In a folding machine, a link beside the frame pulls the clamping beam down and also has to lift it again. For lifting, an adjustable M24 × 110 hexagon screw stands beside the link and pushes up under the beam's pin. Something fixed to the link must hold that screw.

- The link is a 50 mm thick, 100 mm wide steel bar. It can be bored to suit.
- The screw is vertical, with its axis 51 mm outboard of the link's mid-plane. Its head is uppermost.
- The underside of the beam's pin is 87 mm above the place on the link where this part is fixed.
- A standard M24 nut locks the screw from above.
- Load: half of a 720 kg beam, 3.5 kN, at each lift.
- Nothing may project beyond the link's inner face, where the frame is close.
- Two per machine, 300 a year.

A short round stud pressed into the link does this with one bore and no welding on a finished link. I turn it from C45 bar.

The spigot is 40 mm in diameter with 0.05 mm of interference, and ends 1 mm short of the link's inner face. Outside the link the stud is 45 mm thick and 52 mm long. The load hardly matters: 3.5 kN at 26 mm from the link's face bends the spigot with 15 MPa. The M24 cross thread sets the diameter, as it leaves 10.5 mm of steel on each side.

A flat is milled 19 mm above the axis as a seat for the lock nut. At 49 mm long and 24 mm wide, it carries the nut on either side of the screw, along the stud. Below it the thread runs 41.5 mm through the stud. The ends are chamfered, the inner one as a lead for pressing.

The part in OpenSCAD (millimetres):

```openscad
// Link stud. It carries the screw that lifts the beam pin.

$fn = 96;

TIGHT = 0.05;
LINK_X = 1085;
LINK_T = 50;
SQUARE_OUT = 1162;
STUD_D = 45;
STUD_SEAT = 40;
STUD_FLAT = 19;
LIFT_SCREW_X = 1136;

SCREW_D = 24;
CHAMFER = 1.5;
eps = 0.1;

seat_r = (STUD_SEAT + TIGHT) / 2;
stud_r = STUD_D / 2;
seat_end = 1 - LINK_T / 2;
shoulder = LINK_T / 2;
stud_end = SQUARE_OUT - LINK_X;

// Seat and stud, turned about the x axis.
module turned() {
    rotate([0, 90, 0])
        rotate_extrude()
            polygon([
                [0, seat_end],
                [seat_r - CHAMFER, seat_end],
                [seat_r, seat_end + CHAMFER],
                [seat_r, shoulder],
                [stud_r, shoulder],
                [stud_r, stud_end - CHAMFER],
                [stud_r - CHAMFER, stud_end],
                [0, stud_end]
            ]);
}

difference() {
    turned();

    // Flat on top of the stud
    translate([shoulder + 3, -STUD_D, STUD_FLAT])
        cube([stud_end - shoulder, 2 * STUD_D, STUD_D - STUD_FLAT]);

    // Hole for the lift screw
    translate([LIFT_SCREW_X - LINK_X, 0, -stud_r - eps])
        cylinder(d = SCREW_D, h = STUD_D + 2 * eps);
}
```
